The amplifier board for the electric-field probes reads very small signals near radios and a high-voltage supply. It needs a metal enclosure, closed by a flat 64 x 72 mm lid.

From the enclosure's centre, x across and y along:
- The board is 58 x 66 x 1.6 mm with its corners cut off by 9 mm, held by M2 x 5 screws at (±25.5, ±20). Its underside needs 2 mm for joints and its top 9 mm for parts.
- Sockets face out at the board's edges: one at (0, -y), two at (±8, +y). Each needs an opening 8 mm wide above the board.
- It hangs under a 3 mm deck, on M2.5 x 8 countersunk screws at (±28, ±32). The lid uses the same pattern with M2.5 x 6 button-head screws (heads 1.4 mm high), through 1.5 mm.

A folded boom passes 19.5 mm below the deck. Launch is 20 g. Two a year.

Folded sheet would leave seams at the corners, so I mill the box from solid 6061-T6, with the lid as its only joint. It measures 64 x 72 x 15 mm. With the lid and its screw heads that makes 17.9 mm, 1.6 mm clear of the boom.

The walls are 2 mm, which leaves the board 1 mm all round. The pocket's corners are cut off like the board's, and the solid metal behind them takes the screws: M2.5 threads from both faces, 5.8 mm deep, so that opposite holes don't meet in 15 mm.

The board lies on a ledge 4 mm up, where its M2 screws find 3.4 mm of thread. Inside the ledge the floor drops to 1.5 mm and gives the joints 2.5 mm. Above the board 9.4 mm remain. Three 8 mm notches for the leads start at the board's top face and run to the rim, so the board drops in with its sockets fitted.

The model, in FreeCAD:

```python
"""Shield box, drawn upside down: z = 0 is the outside of its floor, which lies against the deck, and the lid closes the top."""

import math
import FreeCAD as App
import Part
from FreeCAD import Vector

PITCH = {2: 0.4, 2.5: 0.45, 3: 0.5, 6: 1}
BOARD_T = 1.6
SHIELD_BOX = (64, 72, 15)
SHIELD_WALL = 2
SHIELD_LEDGE = 4
SHIELD_FLOOR = 1.5
SHIELD_SCREWS = tuple((x, y) for x in (-28, 28) for y in (-32, 32))
MISSION_HOLES = tuple((x, y) for x in (-25.5, 25.5) for y in (-20, 20))
SOCKETS = {
    "Mission board": {"bus": (0, -29), "probe A": (8, 29), "probe B": (-8, 29)},
}


def upright(shape):
    """The edges of a prism that run along Z."""
    return [e for e in shape.Edges if e.BoundBox.ZLength > 0.1]


def rounded_box(w, l, h, r, z=0):
    """A box centred on the Z axis, standing on z, with its upright edges rounded."""
    block = Part.makeBox(w, l, h, Vector(-w / 2, -l / 2, z))
    return block.makeFillet(r, upright(block))


def blind(d, depth, core, extra):
    """A blind hole down from z = 0: d to depth, then its drill goes on by extra and ends in its point."""
    r = core / 2
    points = [
        Vector(0, 0, 0),
        Vector(d / 2, 0, 0),
        Vector(d / 2, 0, -depth),
        Vector(r, 0, -depth),
        Vector(r, 0, -depth - extra),
        Vector(0, 0, -depth - extra - r * math.tan(math.radians(31))),
    ]
    profile = Part.Face(Part.makePolygon(points + points[:1]))
    return profile.revolve(Vector(0, 0, 0), Vector(0, 0, 1), 360)


def tapped(d, depth):
    return blind(d, depth, d - PITCH[d], 2 * PITCH[d])


w, l, h = SHIELD_BOX
box = rounded_box(w, l, h, 2)

x, y = w / 2 - SHIELD_WALL, l / 2 - SHIELD_WALL
c = 9
corners = [
    (x, c - y), (x, y - c), (x - c, y), (c - x, y),
    (-x, y - c), (-x, c - y), (c - x, -y), (x - c, -y),
]
points = [Vector(px, py, SHIELD_LEDGE) for px, py in corners]
room = Part.Face(Part.makePolygon(points + points[:1])).extrude(Vector(0, 0, h - SHIELD_LEDGE))
room = room.makeFillet(4, upright(room))
box = box.cut(room)

box = box.cut(rounded_box(w - 20, l - 8, SHIELD_LEDGE - SHIELD_FLOOR, 6, SHIELD_FLOOR))

for x, y in SOCKETS["Mission board"].values():
    corner = Vector(x - 4, math.copysign(l / 2, y) - 1.5 * SHIELD_WALL, SHIELD_LEDGE + BOARD_T)
    box = box.cut(Part.makeBox(8, 3 * SHIELD_WALL, h, corner))

screw_hole = tapped(2.5, 5.8)
from_below = screw_hole.rotated(Vector(0, 0, 0), Vector(1, 0, 0), 180)
for x, y in SHIELD_SCREWS:
    box = box.cut(screw_hole.translated(Vector(x, y, h)))
    box = box.cut(from_below.translated(Vector(x, y, 0)))

for x, y in MISSION_HOLES:
    box = box.cut(Part.makeCylinder(2 / 2, h, Vector(x, y, 0)))

result = box.removeSplitter()
Part.show(result)
```
